Each padded ankle roller on a bench needs a cap that keeps it on its axle and covers the end neatly. The axle finishes in a steel shoulder of 19.7 mm diameter, with a spigot 12 mm in diameter and 2.5 mm long standing out from it. An M8 button-head screw (head 14 × 4.4 mm) and a 16 × 1.6 mm washer close against the spigot's end. The roller's end is 1 mm inboard of the shoulder; it is 100 mm in diameter, with a 50 mm opening in its leathercloth cover. It must turn freely, and feet will brush past the cap. Plan for 4,000 a year, in a gym where everything is wiped down daily.

At 70 mm the disc overlaps the roller's 50 mm opening all round, so it hides the cover's edge and stops the roller from coming off. Its face is domed, 8 mm high at the middle, to let feet slide past. Left sharp, its edges at the rim and round the recess could catch them, so the rim's is rounded to 1 mm and the recess's to 0.5 mm.

The screw must not crush the plastic. The disc's floor is 2.5 mm thick, the same as the spigot's length, so the washer closes on steel. A 12.5 mm hole fits over the spigot, and a 17.5 mm recess takes the washer and most of the head, which stands 0.5 mm proud.

The back is hollow to keep the walls near 2.5 mm, with a hub, 1.65 mm thick round the recess, that sits on the axle's shoulder. This thin domed shape suits injection moulding, and 4,000 a year can carry a simple open-and-shut mould. PP stands sweat and wiping. The walls lean slightly for release, and inner corners are rounded to 0.8 mm.

CAD program (CadQuery, mm):

```python
"""End disc."""

import math

import cadquery as cq

END_PLAY = 0.5
DISC_D, DISC_H, DISC_WALL, DISC_HUB, DISC_RECESS = 70, 8, 2.5, 1.5, 17.5
SPIGOT_D = 12
FILLET = 0.8
RIM_ROUND, MOUTH_ROUND = 1, 0.5  # the face's edges, which feet brush past
hole = SPIGOT_D + END_PLAY
recess = DISC_RECESS

rim, hub, lean = DISC_D / 2, recess / 2 + DISC_HUB, 0.1
eye = [(hole / 2, DISC_WALL), (recess / 2 - lean, DISC_WALL), (recess / 2, DISC_H)]
root, skirt = (hub + lean, DISC_H - DISC_WALL), (rim - DISC_WALL - 0.5, 1)
shoulder = (rim - lean, DISC_WALL)

def level_arc(start, end):
    """Radius and centre of the arc that leaves start level and falls to end."""
    run, drop = end[0] - start[0], start[1] - end[1]
    radius = (run**2 + drop**2) / (2 * drop)
    return radius, (start[0], start[1] - radius)


def fillet_ends(corner, foot, side, arc, radius):
    """Ends of the fillet between the wall corner-foot and the arc above it."""
    arc_r, arc_c = arc
    length = math.dist(corner, foot)
    ux, uy = (foot[0] - corner[0]) / length, (foot[1] - corner[1]) / length
    nx, ny = -side * uy, side * ux
    wx = corner[0] + radius * nx - arc_c[0]
    wy = corner[1] + radius * ny - arc_c[1]
    along = wx * ux + wy * uy
    t = -along - math.sqrt(along**2 - wx**2 - wy**2 + (arc_r - radius) ** 2)
    scale = arc_r / (arc_r - radius)
    on_wall = (corner[0] + t * ux, corner[1] + t * uy)
    on_arc = (arc_c[0] + (wx + t * ux) * scale, arc_c[1] + (wy + t * uy) * scale)
    return on_wall, on_arc


# The underside falls from the root to the skirt, and the dome from the recess to the rim
under, dome = level_arc(root, skirt), level_arc(eye[2], shoulder)
root_wall, root_arc = fillet_ends(root, (hub, 0), 1, under, FILLET)
skirt_wall, skirt_arc = fillet_ends(skirt, (rim - DISC_WALL, 0), -1, under, FILLET)
rim_wall, rim_arc = fillet_ends(shoulder, (rim, 0), -1, dome, RIM_ROUND)
mouth_wall, mouth_arc = fillet_ends(eye[2], eye[1], 1, dome, MOUTH_ROUND)

# Fillet at the foot of the recess wall
wall_angle = math.atan2(eye[2][1] - eye[1][1], eye[2][0] - eye[1][0])
setback = FILLET * math.tan(wall_angle / 2)
eye_wall = (
    eye[1][0] + setback * math.cos(wall_angle),
    eye[1][1] + setback * math.sin(wall_angle),
)
eye_floor = (eye[1][0] - setback, eye[1][1])

result = (
    cq.Workplane("XZ")
    .moveTo(hole / 2, 0)
    .lineTo(hub, 0)
    .lineTo(*root_wall)
    .tangentArcPoint(root_arc, relative=False)
    .tangentArcPoint(skirt_arc, relative=False)
    .tangentArcPoint(skirt_wall, relative=False)
    .lineTo(rim - DISC_WALL, 0)
    .lineTo(rim, 0)
    .lineTo(*rim_wall)
    .tangentArcPoint(rim_arc, relative=False)
    .tangentArcPoint(mouth_arc, relative=False)
    .tangentArcPoint(mouth_wall, relative=False)
    .lineTo(*eye_wall)
    .tangentArcPoint(eye_floor, relative=False)
    .lineTo(*eye[0])
    .close()
    .revolve(360, (0, 0, 0), (0, 1, 0))
)
```
